The nose of a small indoor robot rides on a loose 15 mm steel ball, and this part holds that ball. Take the ball's vertical axis and the flat mounting face above it as datum: the floor is 19.5 mm below the face. The face is a 1.5 mm sheet flange, flat from 7 mm ahead of the axis to 6 mm behind it, with two M3 screw holes 20 mm to the left and right. The ball must roll in any direction under 2.5 N, stay in when the robot is lifted, and go in by thumb. A threshold can drive it rearward with 50 N at its centre. Ridges 1.5 mm high must pass underneath. Volume is 20,000 a year.

The ball slides in its seat, so I choose acetal: it runs well on steel, springs, and moulds in one piece. A 3 mm plate carries four fingers and a small cup, 5.4 mm across, on which the ball turns.

The fingers leave 0.1 mm round the ball. Only the two side fingers have lips, which overlap it by 0.4 mm, so one slide forms them. Each bends outward 0.4 mm as the ball snaps in.

The rear finger takes the threshold knock. It is about 4 mm wide and thickens to nearly 5 mm at its foot. With 50 N at the ball's centre, bending stays under 30 MPa, against about 65 at yield. The feet run into low ribs that meet in a cross, so there is no sharp root.

The fingers end 17.3 mm below the mounting face and clear the floor by 2.2 mm. The screw heads sit in 1.5 mm recesses.

CAD program (CadQuery, mm):

```python
"""Caster holder, drawn upside down: the mounting face is z = 0, the ball's axis is the z axis, and the fingers point to +z, towards the floor. x runs to the robot's left, y forward."""

import math
import cadquery as cq

WHEEL_D = 65
AXLE_Z = WHEEL_D / 2
AXLE_DROP = 18.5  # below the robot's deck, whose top lies WALL_H above the mounting face
DECK_Z = AXLE_Z + AXLE_DROP
WALL_H = 31.5
M3_CLEAR = 3.4
CASTER_PITCH = 40
DRAFT = 1
STEP_LEAN = 0.4  # how far the cup's side leans in
BALL_D = 15
BALL_PLAY = 0.1
BALL_Z = DECK_Z - WALL_H - BALL_D / 2
PLATE_L, PLATE_T = 50, 3
PLATE_END_R = 5.2
LOBE_R, LOBE_REACH = 10, 12.8
SCALLOP_AT, SCALLOP_R = (12, 11.5), 5.7
PLATE_BLEND, PLATE_EDGE_R = 2.5, 0.5
HEAD_SEAT_D, HEAD_SEAT_DEPTH = 6.2, 1.5
FINGERS = 4
FINGER_W = 4
FINGER_H = 17.3
FINGER_BLEND, FINGER_EDGE_R, FINGER_BACK_R = 0.8, 1.2, 0.6
FINGER_ROOT_R, FINGER_TIP_R = 11.3, 10.3
FINGER_LIP_R = 7.1  # the side fingers hold the ball; the front and rear ones take the knocks and have no lip
FINGER_MOUTH_R = 7.9
HEEL_AT, HEEL_R, HEEL_H, CROSS_R = 6.4, 2.5, 1.4, 2  # each finger sweeps down into a low rib, and the four ribs blend into a cross
CUP_D, CUP_BORE, CUP_DEPTH = 5.4, 2.4, 0.3  # the ball's seat
FINGER_CORE_D, FINGER_CORE_AT, FINGER_CORE_DEPTH = 1.6, 9.2, 2.2  # against sink, within the plate, depth
RUN = 0.1  # margin for picking the edges to round
SIDES = (1, -1)  # left, right


def slope(degrees):
    return math.tan(math.radians(degrees))


BALL_ROOM = BALL_D / 2 + BALL_PLAY
LIP_Z = BALL_Z + math.sqrt(BALL_ROOM**2 - FINGER_LIP_R**2)
SEAT_Z = BALL_Z - BALL_D / 2


def on_scallop(edge):
    x, y = abs(edge.Center().x), abs(edge.Center().y)
    return math.isclose(math.hypot(x - SCALLOP_AT[0], y - SCALLOP_AT[1]), SCALLOP_R, abs_tol=1e-3)


def caster_plate():
    """A rounded diamond with a scallop in each side."""
    end_x, lobe_y = PLATE_L / 2 - PLATE_END_R, LOBE_REACH - LOBE_R
    flank = math.degrees(math.atan2(end_x, lobe_y) - math.asin((LOBE_R - PLATE_END_R) / math.hypot(end_x, lobe_y)))
    apex_x, apex_y = end_x + PLATE_END_R / math.cos(math.radians(flank)), lobe_y + LOBE_R / math.sin(math.radians(flank))
    scallops = (
        cq.Workplane("XY")
        .rarray(2 * SCALLOP_AT[0], 2 * SCALLOP_AT[1], 2, 2)
        .circle(SCALLOP_R)
        .extrude(PLATE_T)
    )
    return (
        cq.Workplane("XY")
        .polyline([(apex_x, 0), (0, apex_y), (-apex_x, 0), (0, -apex_y)])
        .close()
        .extrude(PLATE_T)
        .edges("<X or >X")
        .fillet(PLATE_END_R)
        .edges("<Y or >Y")
        .fillet(LOBE_R)
        .cut(scallops)
        .edges("|Z")
        .filter(on_scallop)
        .fillet(PLATE_BLEND)
    )


def finger_profile(lip):
    """A finger in radius and z: it rises from its heel to the ball's equator, follows the ball if it has a lip, then opens as a lead-in."""
    heel_z = PLATE_T + HEEL_H
    heel, equator, mouth = (HEEL_AT, heel_z), (BALL_ROOM, BALL_Z), (FINGER_MOUTH_R, FINGER_H)
    rise = cq.Edge.makeTangentArc(cq.Vector(*equator), cq.Vector(-slope(DRAFT), -1), cq.Vector(*heel))
    profile = (
        cq.Workplane("XZ", origin=(0, FINGER_W, 0))
        .moveTo(*equator)
        .threePointArc(rise.positionAt(0.5), heel)
        .lineTo(0, heel_z)
        .lineTo(0, PLATE_T)
        .lineTo(FINGER_ROOT_R, PLATE_T)
        .threePointArc((FINGER_ROOT_R - 0.4, BALL_Z - 1), (FINGER_TIP_R, FINGER_H))
        .lineTo(*mouth)
    )
    if lip:
        half = math.asin((LIP_Z - BALL_Z) / BALL_ROOM) / 2
        profile = profile.lineTo(FINGER_LIP_R, LIP_Z).threePointArc(
            (BALL_ROOM * math.cos(half), BALL_Z + BALL_ROOM * math.sin(half)), equator
        )
    return profile.close()


def finger(lip):
    """One finger at +x, with draft on its flanks and a rounded back."""
    top_y = FINGER_W / 2 - (FINGER_H + 1) * slope(DRAFT)
    flanks = (
        cq.Workplane("YZ")
        .polyline([(-FINGER_W / 2, 0), (FINGER_W / 2, 0), (top_y, FINGER_H + 1), (-top_y, FINGER_H + 1)])
        .close()
        .extrude(LOBE_REACH)
    )
    return (
        finger_profile(lip)
        .extrude(2 * FINGER_W)
        .edges(cq.selectors.NearestToPointSelector((FINGER_TIP_R, 0, FINGER_H)))
        .fillet(FINGER_EDGE_R)
        .edges(cq.selectors.NearestToPointSelector((HEEL_AT, 0, PLATE_T + HEEL_H)))
        .fillet(HEEL_R)
        .intersect(flanks)
        .edges()
        .filter(lambda e: e.Center().x > FINGER_MOUTH_R + RUN and e.Center().z > PLATE_T + RUN and abs(e.Center().y) > FINGER_W / 4)
        .fillet(FINGER_BACK_R)
    )


holder = caster_plate().faces(">Z").edges().fillet(PLATE_EDGE_R)
for lip, turn in ((True, 0), (False, 90)):
    claw = finger(lip)
    for angle in (turn, turn + 180):
        holder = holder.union(claw.rotate((0, 0, 0), (0, 0, 1), angle))

holder = (
    holder.edges()
    .filter(lambda e: PLATE_T + RUN < e.Center().z < PLATE_T + HEEL_H - RUN and math.hypot(e.Center().x, e.Center().y) < FINGER_W)
    .fillet(CROSS_R)
)
plate_face = holder.faces("|Z").faces(">Z[1]").val()
holder = holder.newObject([edge for wire in plate_face.innerWires() for edge in wire.Edges()]).fillet(FINGER_BLEND)

cup = cq.Solid.makeCone(
    CUP_D / 2, CUP_D / 2 - STEP_LEAN, SEAT_Z + CUP_DEPTH - PLATE_T - HEEL_H, pnt=cq.Vector(0, 0, PLATE_T + HEEL_H)
)
ball = cq.Workplane("XY", origin=(0, 0, BALL_Z)).sphere(BALL_D / 2)
bore = cq.Solid.makeCone(CUP_BORE / 2 + 0.1, CUP_BORE / 2, BALL_Z)
core = cq.Solid.makeCone(FINGER_CORE_D / 2, FINGER_CORE_D / 2 - 0.1, FINGER_CORE_DEPTH)
cores = cq.Workplane("XY").polarArray(FINGER_CORE_AT, 0, 360, FINGERS).eachpoint(lambda loc: core.moved(loc))

result = (
    holder.union(cq.Workplane(obj=cup))
    .cut(ball)
    .cut(cq.Workplane(obj=bore))
    .cut(cores)
    .copyWorkplane(cq.Workplane("XY", origin=(0, 0, PLATE_T)))
    .pushPoints([(s * CASTER_PITCH / 2, 0) for s in SIDES])
    .cboreHole(M3_CLEAR, HEAD_SEAT_D, HEAD_SEAT_DEPTH)
)
```
